The wiring room of a monitor's drive needs a lid that fitters can take off, sealed to IP65. Make it for 400 a year.

Datum: the centre of the room's rim. The rim is 143 × 88 mm outside with 7 mm corners. Its opening is 132 × 76 mm, less a 9 × 9 mm post in each corner. The posts have M5 threads, 11 mm deep, spaced 126 × 72 mm. A foam seal lies on the rim, and 2 mm spacers under the lid set its gap.

Cable plugs inside stand 3.6 mm above the rim, and their leads arch over them. Heat from the electronics makes the air swell and shrink, so the lid must carry a bought vent with an M12 × 1.5 thread, 6 mm long. It is hosed down and knocked about, but holds no pressure.

Knocks and hosing call for metal, and 400 a year suits sand casting, here in A356. The lid follows the rim's outline, with 1.5° of draft and a 5 mm round along its top edge.

It is 13 mm high with a 4.5 mm top wall, which leaves 8.5 mm of depth inside. With the 2 mm gap, the ceiling is 10.5 mm over the rim and nearly 7 mm over the plugs, so the leads have room to turn. The hollow repeats the room's outline, so the corners stay solid over the posts. Its side walls have 1.5° of draft too, because upright ones would tear the sand as the pattern is lifted. This narrows the hollow by 0.2 mm a side at the ceiling.

Each corner has a seat 9 mm above the underside. An M5 × 20 screw there reaches 9 mm into the 11 mm thread and cannot bottom. The vent's 12 mm hole lies on the long centre line, 44 mm from the middle. Toward the other end a 46 mm round dome rises 10 mm.

The model, in build123d:

```python
"""Gearbox lid. The rim's centre lies at x = 20, y = 0; z = 0 is the lid's underside, 2 mm above the rim."""

import math
from build123d import *

DRAFT = 1.5
CLEARANCE = {3: 3.4, 4: 4.5, 5: 5.5, 6: 6.6, 8: 9, 10: 10.5}
COUNTERBORE = {4: 8, 5: 9.5, 6: 10.5}
GEARBOX_Y = (-52, 92)
GEARBOX_W = 88
GEARBOX_WALL = 6
GEARBOX_CORNER = 7
LID_INSET = 8
LID_H = 13
LID_WALL = 4.5
LID_ROUND = 5
LID_SEAT = 9
DOME_AT = (-14, 0)
DOME_D = 46
DOME_H = 10
BREATHER_AT = (64, 0)
BREATHER_D = 12


def contour(corners):
    """A closed outline as (point, middle of the arc that reaches it or None). A corner's third number is a chamfer or, if negative, a radius."""
    out = []
    for before, corner, after in zip(corners[-1:] + corners, corners, corners[1:] + corners[:1]):
        here, size = Vector(corner[:2]), corner[2] if len(corner) > 2 else 0
        if not size:
            out.append((here, None))
            continue
        back, on = (Vector(before[:2]) - here).normalized(), (Vector(after[:2]) - here).normalized()
        half = math.radians(back.get_angle(on)) / 2
        reach = size if size > 0 else -size / math.tan(half)
        middle = None if size > 0 else here + (back + on).normalized() * -size * (1 / math.sin(half) - 1)
        out += [(here + back * reach, None), (here + on * reach, middle)]
    return out


def shape(corners, plane=Plane.XZ):
    """The face inside an outline; on the default plane a corner is (radius, height)."""
    points = contour(corners)
    with BuildSketch(plane) as sketch:
        with BuildLine():
            for (start, _), (end, middle) in zip(points[-1:] + points, points):
                if middle is not None:
                    ThreePointArc(start, middle, end)
                elif (end - start).length > 1e-6:
                    Line(start, end)
        make_face()
    return sketch.sketch


def turn(corners, mode=Mode.ADD, plane=Plane.XY):
    """Revolves an outline about the plane's normal."""
    return revolve(shape(corners, Plane(plane.origin, plane.x_dir, -plane.y_dir)), Axis(plane.origin, plane.z_dir), mode=mode)


def band(inner, outer, low, high, edge=0):
    return [(inner / 2, low, edge * bool(inner)), (outer / 2, low, edge), (outer / 2, high, edge), (inner / 2, high, edge * bool(inner))]


def oblong(left, right, low, high, radius=0):
    return [(left, low, -radius), (right, low, -radius), (right, high, -radius), (left, high, -radius)]


def facing(origin, normal, x=None):
    return Plane(origin=origin, x_dir=x, z_dir=normal)


def sink(plane, points, corners):
    """Cuts a round hollow at each point of a plane that faces out of the metal."""
    with BuildPart() as cutter:
        turn(corners)
    add([plane.location * Pos(*point) * cutter.part for point in points], mode=Mode.SUBTRACT)


def hole(plane, points, diameter, depth, above=1):
    sink(plane, points, band(0, diameter, -depth, above))


def counterbored(plane, points, size, seat, depth, above=1):
    wide, narrow = COUNTERBORE[size] / 2, CLEARANCE[size] / 2
    sink(plane, points, [(0, above), (wide, above), (wide, -seat), (narrow, -seat), (narrow, -depth - 1), (0, -depth - 1)])


GEARBOX_LID_SCREWS = [(y, way * (GEARBOX_W / 2 - LID_INSET)) for y in (GEARBOX_Y[0] + LID_INSET + 1, GEARBOX_Y[1] - LID_INSET - 1) for way in (-1, 1)]


def room_outline(left, right, half, wall, post):
    """The inside of a box whose corners hold screws."""
    left, right, half = left + wall, right - wall, half - wall
    corners = [(left, post - half, -2), (left + post, post - half, -post / 2), (left + post, -half, -2), (right - post, -half, -2), (right - post, post - half, -post / 2), (right, post - half, -2)]
    return corners + [(x, -y, r) for x, y, r in reversed(corners)]


GEARBOX_ROOM = room_outline(*GEARBOX_Y, GEARBOX_W / 2, GEARBOX_WALL, LID_INSET + 1)
GEARBOX_PLAN = oblong(GEARBOX_Y[0] + 0.5, GEARBOX_Y[1] - 0.5, -GEARBOX_W / 2, GEARBOX_W / 2, GEARBOX_CORNER)


def dome(wall, height):
    """The raised round on the lid, or with a wall its inside."""
    radius, top = DOME_D / 2 - wall, height + DOME_H - wall
    turn([(0, height - wall - 1), (radius, height - wall - 1), (radius - 2, top, wall - 7), (0, top)], plane=facing((*DOME_AT, 0), (0, 0, 1)))


def lid_casting(plan, height, domed=False):
    with BuildPart() as lid:
        extrude(shape(plan, Plane.XY), height, dir=(0, 0, 1), taper=DRAFT)
        fillet(lid.edges().group_by(Axis.Z)[-1], LID_ROUND)
        if domed:
            dome(0, height)
    return lid.part


def lid_room(room, height, domed=False):
    with BuildPart() as hollow:
        extrude(shape(room, Plane.XY), height - LID_WALL, dir=(0, 0, 1), taper=DRAFT)
        fillet(hollow.edges().group_by(Axis.Z)[-1], 1.5)
        if domed:
            dome(LID_WALL, height)
    return hollow.part


def lid_of(plan, room, height, screws, domed=False):
    with BuildPart() as lid:
        add(lid_casting(plan, height, domed))
        add(lid_room(room, height, domed), mode=Mode.SUBTRACT)
        counterbored(Plane.XY.offset(LID_SEAT), screws, 5, 0, LID_SEAT, above=height)
    return lid.part


with BuildPart() as lid:
    add(lid_of(GEARBOX_PLAN, GEARBOX_ROOM, LID_H, GEARBOX_LID_SCREWS, domed=True))
    hole(Plane.XY.offset(LID_H), [BREATHER_AT], BREATHER_D, LID_WALL + 1)

result = lid.part
```
